A bench chiller, 375 mm wide and 440 mm deep, needs a cover for its top and right side. Technicians lift it off for service.

- Measure in mm from the bench, mid-front: x right, y back, z up.
- The frame's right face lies at x 186.3 and starts at z 19. M4 threads at y/z 13/68, 13/394, 64/520, 125/34, 355/34, 427/72 and 427/498.
- The left wall is a separate flat piece, x -187.5 to -186.5. Its top edge, z 552, runs from y 68 to 440 and is welded to the cover. Seven screws, mirroring those on the right, hold this wall to the frame.
- The front skin leans back from y 0, z 435 to y 67, z 551. Its side must be covered. A foam seal on it meets the cover at z 552.
- A filler neck, 70 across, rises through the top at x 75, y 225. A rubber collar, 106 across, presses from below to catch spills.
- No openings in the side, since other equipment may stand against it.
- The cover encloses 230 V parts and must be earthed. A 6.3 mm tab under its top, at x 115, y 395, takes a lead from the rear panel.
- Quantity: 1,500 a year.

Top and right wall are one L of 1 mm DC01 steel, laser-cut, folded once and powder-coated against spills. Folding the left wall on as well would make a U whose walls, 534 mm high, exceed its 375 mm top. During the last bend the first wall would swing across the punch. So the left edge stays flat and is TIG-welded to the separate wall, and the seam is dressed before coating. The earth tab is welded on too, and masked from the paint.

The side wall clears the frame by 0.2 mm, which leaves room for paint. All seven screws enter through this wall, in 5 mm holes. None holds the top, so the cover and the left wall lift straight up together once the seven screws on each side are out. The mains cord is unplugged first, and the earth lead is pulled off its tab as the cover rises.

Beside the leaning front skin the wall continues forward and ends in a curve of 68 mm radius. It hides the skin's edge and leaves no sharp corner at the top.

The filler hole is 90 mm across. That leaves 10 mm all round the neck, and the collar, when centred, overlaps the sheet by 8 mm. The collar sits on the neck and moves with it, so scatter in assembly eats into this overlap: 3 mm off centre leaves 5 mm, and beyond 8 mm a gap opens.

The part in CadQuery (millimetres):

```python
"""Hood."""

import cadquery as cq

SKIN = 1  # panels
SHEET_CLEAR = 5
WIDTH, DEPTH, TOP = 375, 440, 553
FOOT_H = 20
SILL = FOOT_H - SKIN
BROW = TOP - 2 * SKIN
CHEEK_R = 68
CAP_AT = (75, 225)
CAP_HOLE = 90
HOOD_SCREWS = [(13, 68), (13, 394), (64, 520),
               (DEPTH - 13, 72), (DEPTH - 13, 498), (125, 34), (355, 34)]

# Folded sheet. Inside radius: one thickness.
fold = (
    cq.Workplane("XZ", origin=(0, CHEEK_R, 0))
    .moveTo(WIDTH / 2, SILL)
    .lineTo(WIDTH / 2, BROW)
    .tangentArcPoint((WIDTH / 2 - 2 * SKIN, TOP), relative=False)
    .lineTo(-WIDTH / 2, TOP)
    .lineTo(-WIDTH / 2, TOP - SKIN)
    .lineTo(WIDTH / 2 - 2 * SKIN, TOP - SKIN)
    .tangentArcPoint((WIDTH / 2 - SKIN, BROW), relative=False)
    .lineTo(WIDTH / 2 - SKIN, SILL)
    .close()
    .extrude(-(DEPTH - CHEEK_R))
)

# One side wall of the hood, which curves back beside the sloped panel.
cheek = (
    cq.Workplane("YZ", origin=(WIDTH / 2 - SKIN, 0, 0))
    .moveTo(0, SILL)
    .lineTo(0, BROW - CHEEK_R)
    .tangentArcPoint((CHEEK_R, BROW), relative=False)
    .lineTo(DEPTH, BROW)
    .lineTo(DEPTH, SILL)
    .close()
    .extrude(SKIN)
)

cap_hole = (
    cq.Workplane("XY", origin=(0, 0, TOP))
    .center(*CAP_AT)
    .circle(CAP_HOLE / 2)
    .extrude(-2 * SKIN)
)

fixing_holes = (
    cq.Workplane("YZ", origin=(WIDTH / 2, 0, 0))
    .pushPoints(HOOD_SCREWS)
    .circle(SHEET_CLEAR / 2)
    .extrude(-2 * SKIN)
)

hood = fold.union(cheek).cut(cap_hole).cut(fixing_holes)

result = hood
```
